The left half of a wing must help to lift a 3 kg hand-launched aircraft at 12 m/s and bear 50 N of lift in a gust, within 1 m of half span; 2,000 are needed a year. From the leading edge at the centreline, on a flat fuselage seat 245 mm long, it takes a 14 mm spar 705 long at x=-58, z=13, a 14 mm sleeve 264 long at x=-145, z=10.2, a root rib ending at y=3, bolt bushes at y=25, x=-37 and -178, and a rib within 12 mm of y=246 that carries a tail boom. An aileron 450 long, 49 deep and 13 thick hangs from y=380 to 830, its 23×12 mm servo has its output 63 mm ahead of the hinge and a lead to the root, and a 36×36×12 satellite receiver must see the sky far from the fuselage's wiring.

Lift sets the area. A chord of 245 mm out to y = 265, tapering to 198 mm at 900, gives 0.206 m². At a lift coefficient of 1.2 and 12 m/s that lifts 21.8 N, and half the aircraft weighs 14.7 N.

The panel is moulded from foam beads. Its flat underside sits on the fuselage without packing, and lets one face of the mould form most of the inside: round-bottomed grooves for the two tubes, the boom rib's bed, the servo's pocket, the lead's groove, and hollows between 4 mm ribs under a 3.5 mm upper wall. A ledge round the hollows and a recess 2 mm deep take a flush skin. The spar carries the bending over the inner 705 mm; the foam holds the shape, and bears the little that is left further out.

The satellite receiver lies in a pocket open to the top, 338 mm from the centreline. Its floor is 3.5 mm thick, with a hole for the lead. A notch in the outermost rib vents the last hollow.

The model, in FreeCAD:

```python
"""Wing panel left."""

import math

import FreeCAD as App
import Part
from FreeCAD import Vector

DRAFT = 2  # foam mouldings
GLUE = 0.1  # bond line
SPAN = 1800
WING_Z = 167  # the underside's height over the aircraft's belly, from which BOOM_Z is measured too; here the underside lies on z = 0
ROOT_CHORD, TIP_CHORD = 245, 198
TAPER_Y = 265
THICKNESS, CREST = 0.118, 0.3  # shares of the chord
FLAT_FROM, STRAIGHT_FROM = 0.07, 0.7  # where underside and top stop curving, as shares of the chord
NOSE_Z = 7
EDGE_T = 3  # trailing edges
SWEEP = math.degrees(math.atan2(ROOT_CHORD - TIP_CHORD, SPAN / 2 - TAPER_Y))  # of the trailing edge
WING_WALL, SKIN_T = 3.5, 2
SKIN_X, SKIN_Y = -18, (46, 889)
SKIN_EDGE = 55  # from the trailing edge
LEDGE = 5  # that the skin is glued on
RIB_Y, RIB_T = (150, 291, 385, 590, 702, 795), 4
SPAR_X, SPAR_Z = -58, 13
SPAR_D, SPAR_L = 14, 705
SLEEVE_X, SLEEVE_Z = -145, 10.2
SLEEVE_D, SLEEVE_L = 14, 264
LEAD_X, LEAD_Z = -104, 8  # servo leads pass the ribs here
LEAD_Y, LEAD_WAY = (15, 410), (9, 12)  # their groove's ends and section
RIB_VENT, RIB_VENT_DEEP = 14, 6  # a notch under the skin, in each rib that would shut a hollow off
CONNECTOR = (9, 30, 4)
PLUG_BAY = (24, 54)  # beside each servo: finger and thumb reach its connector
GPS, GPS_AT = (36, 36, 12), (-132, 338)  # face up in the left panel, far from the main leads, the magnets and the radios
GPS_FLOOR, GPS_PLUG = 8, 14  # its pocket's floor, and the room for its plug
BOLT_X, BOLT_Y = (-37, -178), 25
BUSH_D, BUSH_H = 11, 13
BUSH_FLANGE, BUSH_T = 20, 2
SURFACE_CHORD = 49
HINGE_T, HINGE_GAP = 13, 0.4  # the gap is filled by the lining's fold, so a pull on the horn can't shift the surface
END_GAP = 1.5
WEDGE = (HINGE_T - EDGE_T) / SURFACE_CHORD
AILERON_Y = 500  # the horn's station
AILERON_IN, AILERON_OUT = 120, 330  # the reach to each side of it
LINK_L = 63  # to the servo's output
ARM_T = 1.6
SERVO_L, SERVO_W = 22.8, 12.2
SERVO_DOWN = 16.8
SERVO_AXIS = 6.1  # from the case's end
SERVO_EARS = 32.3
SERVO_TOP = 15
SERVO_MID = SERVO_AXIS - SERVO_L / 2
ARM_PLANE = SERVO_TOP - ARM_T / 2
BOOM_Y, BOOM_Z = 246, 164
SOCKET_X = (-266, -160)
SOCKET_D = 14
PLUG_FLANGE = 2
LOCK_X = SOCKET_X[1] + PLUG_FLANGE
TROUGH_END, TROUGH_WALL = -212, 2.2  # the boom rib's bed for the socket
RIB_BOSS = 12
RIB_TOP = [(SPAR_X, 21.5), (SLEEVE_X, 19), (-196, 9.6)]
NOTCH_X = -220  # the socket leaves through the trailing edge
TAIL_T = 16
PLY = 3


def between(a, b):
    return (a + b) / 2


def box(x, y, z, length, width, height):
    """A box centred on x and y that stands on z."""
    return Part.makeBox(length, width, height, Vector(x - length / 2, y - width / 2, z))


def rectangle(x, y, length, width, r=0):
    """Corners of a rectangle centred on x and y, each with its radius."""
    a, b = length / 2, width / 2
    return [(x - a, y - b, r), (x + a, y - b, r), (x + a, y + b, r), (x - a, y + b, r)]


def outline(corners, z=0, inset=0):
    """The wire at height z round convex corners (x, y, radius), set in all round."""
    points = [Vector(x, y, z) for x, y, r in corners]
    bends = []
    for i, p in enumerate(points):
        u = (points[i - 1] - p).normalize()
        v = (points[(i + 1) % len(points)] - p).normalize()
        middle = (u + v).normalize()
        half = u.getAngle(v) / 2
        r = corners[i][2] - inset if corners[i][2] else 0
        tip = p + middle * (inset / math.sin(half))
        reach = r / math.tan(half)
        bends.append((r, tip + u * reach, tip + middle * (r / math.sin(half) - r), tip + v * reach))
    edges = []
    for i, (r, start, mid, end) in enumerate(bends):
        if r:
            edges.append(Part.Arc(start, mid, end).toShape())
        edges.append(Part.LineSegment(end, bends[(i + 1) % len(bends)][1]).toShape())
    return Part.Wire(edges)


def drafted(corners, z, height, draft=DRAFT):
    """A block on the outline of these corners that narrows upwards, or widens if draft is negative."""
    inset = height * math.tan(math.radians(draft))
    return Part.makeLoft([outline(corners, z), outline(corners, z + height, inset)], True, True)


def chord(y):
    return ROOT_CHORD - (ROOT_CHORD - TIP_CHORD) * max(y - TAPER_Y, 0) / (SPAN / 2 - TAPER_Y)


def bezier(*poles):
    curve = Part.BezierCurve()
    curve.setPoles(list(poles))
    return curve.toShape()


def aerofoil(c):
    """The section of chord c: leading edge at x = 0, flat underside on z = 0, and straight over the aileron."""
    slope = WEDGE * math.cos(math.radians(SWEEP))
    crest = Vector(-CREST * c, 0, THICKNESS * c)
    straight = Vector(-STRAIGHT_FROM * c, 0, EDGE_T + (1 - STRAIGHT_FROM) * c * slope)
    nose, flat = Vector(0, 0, NOSE_Z), Vector(-FLAT_FROM * c, 0, 0)
    edge_top, edge_foot = Vector(-c, 0, EDGE_T), Vector(-c, 0, 0)
    return Part.Wire([
        bezier(nose, Vector(-0.3, 0, 0.072 * c), Vector(-0.12 * c, 0, crest.z), crest),
        bezier(crest, crest - Vector(0.13 * c, 0, 0), straight + Vector(1, 0, slope) * (0.14 * c), straight),
        Part.LineSegment(straight, edge_top).toShape(),
        Part.LineSegment(edge_top, edge_foot).toShape(),
        Part.LineSegment(edge_foot, flat).toShape(),
        bezier(flat, Vector(-0.03 * c, 0, 0), Vector(-0.2, 0, 1.5), nose),
    ])


def hinge_place(side):
    """An aileron's hinge line at its horn, on the wing's top face: x ahead, y along the hinge."""
    horn = App.Placement(Vector(-chord(AILERON_Y), side * AILERON_Y, 0), App.Rotation(Vector(0, 0, 1), -side * SWEEP))
    return horn * App.Placement(Vector(SURFACE_CHORD, 0, HINGE_T), App.Rotation())


POCKET = (SERVO_EARS + 1.5, SERVO_DOWN + SERVO_TOP + 4.5)
POCKET_X, POCKET_END = LINK_L + SERVO_MID, ARM_PLANE + SERVO_DOWN + 1  # from the hinge line, and from the arm to the case's foot
CONNECTOR_Y = POCKET_END + PLUG_BAY[1] - CONNECTOR[1] / 2 - 4
CONNECTOR_SEAT = CONNECTOR[2] + 0.5


def servo_pocket(hand, margin=0):
    """Corners of a lying servo's pocket, from the hinge line; hand is the way that its output points."""
    return rectangle(POCKET_X, -hand * (POCKET_END - POCKET[1] / 2),
                     POCKET[0] + 2 * margin, POCKET[1] + 2 * margin, 1.5 + margin)


def connector_pad(hand):
    """The post that carries the socket of a servo's connector."""
    return box(POCKET_X, -hand * (CONNECTOR_Y + 4), CONNECTOR_SEAT, CONNECTOR[0], CONNECTOR[1] / 2, 2 * TAIL_T)


def servo_room(hand, slot=LEAD_Z + 2):
    """The pocket, and the slot in its wall, so deep, for the servo's lead."""
    room = Part.Face(outline(servo_pocket(hand))).extrude(Vector(0, 0, SERVO_W))
    return room.fuse(box(POCKET_X, -hand * POCKET_END, 0, CONNECTOR[0] + 3, 14, slot))


def rib_vent(x, y):
    return drafted(rectangle(x, y, RIB_VENT, RIB_VENT), 0, RIB_VENT_DEEP)


def wing_skin_outline(inset):
    """Corners of the lower skin, set in all round."""
    y0, y1 = SKIN_Y[0] + inset, SKIN_Y[1] - inset
    return [(SKIN_X - inset, y0, 4), (SKIN_X - inset, y1, 4)] + [
        (SKIN_EDGE - chord(y) + inset, y, r) for y, r in ((y1, 4), (TAPER_Y, 0), (y0, 4))]


def tube_channel(x, z, d, y0, y1):
    """A groove from the flat face, with a round bed for a glued tube."""
    r = d / 2 + GLUE
    left, right = Vector(x - r, y0, z), Vector(x + r, y0, z)
    down = Vector(0, 0, -30)
    profile = Part.Wire([
        Part.Arc(left, Vector(x, y0, z + r), right).toShape(),
        Part.LineSegment(right, right + down).toShape(),
        Part.LineSegment(right + down, left + down).toShape(),
        Part.LineSegment(left + down, left).toShape(),
    ])
    return Part.Face(profile).extrude(Vector(0, y1 - y0, 0))


def socket_bed(r, x0, x1):
    bed = Part.makeCylinder(r, x1 - x0)
    bed.Placement = App.Placement(Vector(x0, BOOM_Y, BOOM_Z - WING_Z), App.Rotation(Vector(0, 1, 0), 90))
    return bed


TROUGH_R = SOCKET_D / 2 + GLUE / 2 + TROUGH_WALL
TROUGH_FRONT = LOCK_X + TROUGH_WALL
WING_STATIONS = (PLY, TAPER_Y, SPAN / 2)
BEDS = [(TROUGH_R + 0.3, TROUGH_END - 1, TROUGH_FRONT + 1), (SOCKET_D / 2 + GLUE, SOCKET_X[0], TROUGH_END)]
RIB_EYES = [(SPAR_X, SPAR_Z, SPAR_D / 2 + GLUE / 2), (SLEEVE_X, SLEEVE_Z, SLEEVE_D / 2 + GLUE / 2)]


def gps_pocket(margin=0):
    """Corners of the satellite receiver's pocket; the room for its plug lies inboard."""
    return rectangle(GPS_AT[0], GPS_AT[1] - GPS_PLUG / 2,
                     GPS[0] + 1 + 2 * margin, GPS[1] + GPS_PLUG + 1 + 2 * margin, 3 + margin)


def wing_body(drop=0):
    sections = [aerofoil(chord(y)).translated(Vector(0, y, -drop)) for y in WING_STATIONS]
    return Part.makeLoft(sections, True, True)


def hinge_wall(z):
    """A point on the fixed face that a surface hangs on."""
    return Vector(HINGE_GAP / 2 + z * math.tan(math.radians(DRAFT)), 0, z)


def wing_panel():
    """What both panels share, drawn for the left one."""
    hinge = hinge_place(1)
    on_underside = (hinge * App.Placement(Vector(0, 0, -HINGE_T), App.Rotation())).toMatrix()

    # the hollows between the ribs
    bays = drafted(wing_skin_outline(LEDGE), 0, 32)
    walls = [rectangle(0, y, 2 * ROOT_CHORD, RIB_T) for y in RIB_Y]
    walls.append(rectangle(0, BOOM_Y, 2 * ROOT_CHORD, 2 * (RIB_BOSS + RIB_T)))  # the boom rib's bed
    walls.append(rectangle(SPAR_X, 0, RIB_T, SPAN))
    walls.append(rectangle(SLEEVE_X, 0, RIB_T, 2 * BOOM_Y))
    for wall in walls:
        bays = bays.cut(drafted(wall, 0, 32, -DRAFT))
    bays = bays.cut(drafted(servo_pocket(1, 5), 0, 32, -DRAFT).transformed(on_underside))
    bays = bays.common(wing_body(WING_WALL))
    bays = bays.cut(connector_pad(1).transformed(on_underside))

    cuts = [
        bays,
        Part.Face(outline(wing_skin_outline(-0.3))).extrude(Vector(0, 0, SKIN_T)),
        tube_channel(SPAR_X, SPAR_Z, SPAR_D, 0, SPAR_L + 4),
        tube_channel(SLEEVE_X, SLEEVE_Z, SLEEVE_D, 0, SLEEVE_L + 2),
        rib_vent(SPAR_X, RIB_Y[-1]),
    ]

    # the boom rib is glued in here along its whole back
    y0, y1 = BOOM_Y - RIB_BOSS - 0.3, BOOM_Y + RIB_BOSS + 0.3
    points = [Vector(x, y0, z + GLUE) for x, z in RIB_TOP]
    points += [Vector(RIB_TOP[-1][0] - 0.5, y0, -1), Vector(SPAR_X, y0, -1)]
    cuts.append(Part.Face(Part.makePolygon(points + points[:1])).extrude(Vector(0, y1 - y0, 0)))
    for x, z, r in RIB_EYES:
        cuts.append(tube_channel(x, z, 2 * (r + TROUGH_WALL), y0, y1))

    cuts.append(box(LEAD_X, between(*LEAD_Y), 0, LEAD_WAY[0], LEAD_Y[1] - LEAD_Y[0], LEAD_WAY[1]))
    # the leads turn down into the pod here
    cuts.append(drafted(rectangle(LEAD_X, between(SKIN_Y[0], PLY), 60, 32, 5), 0, 20))
    cuts.append(servo_room(1).transformed(on_underside))

    # the aileron's bay
    points = [hinge_wall(4), hinge_wall(-HINGE_T - 1), Vector(-60, 0, -HINGE_T - 1), Vector(-60, 0, 4)]
    aileron_bay = Part.Face(Part.makePolygon(points + points[:1])).extrude(
        Vector(0, AILERON_IN + AILERON_OUT + 2 * END_GAP, 0))
    bay_place = hinge * App.Placement(Vector(0, -AILERON_IN - END_GAP, 0), App.Rotation())
    cuts.append(aileron_bay.transformed(bay_place.toMatrix()))

    cuts += [socket_bed(*bed) for bed in BEDS]
    cuts.append(box(NOTCH_X - 20, BOOM_Y, -20, 40, SOCKET_D + 0.6, 40))
    for x in BOLT_X:
        cuts.append(Part.makeCylinder(BUSH_D / 2 + GLUE, 60, Vector(x, BOLT_Y, -30)))
        r = BUSH_FLANGE / 2 + 0.8
        cuts.append(Part.makeCone(r, r + 20 * math.tan(math.radians(DRAFT)), 20, Vector(x, BOLT_Y, BUSH_H - BUSH_T)))

    panel = wing_body()
    for tool in cuts:
        panel = panel.cut(tool)
    return panel


# hangs from the upper wall, and holds the satellite receiver's pocket
boss = drafted(gps_pocket(WING_WALL), GPS_FLOOR - WING_WALL, 20, -DRAFT)
boss = boss.common(wing_body(WING_WALL / 2))

panel = wing_panel().fuse(boss)
panel = panel.cut(drafted(gps_pocket(), GPS_FLOOR, 25, -DRAFT))
lead_hole_h = 2 * WING_WALL + 1
panel = panel.cut(box(GPS_AT[0], GPS_AT[1] - (GPS[1] + GPS_PLUG) / 2, GPS_FLOOR - lead_hole_h / 2,
                      12, GPS_PLUG - 4, lead_hole_h))  # its lead's hole

result = panel.removeSplitter()
Part.show(result)
```
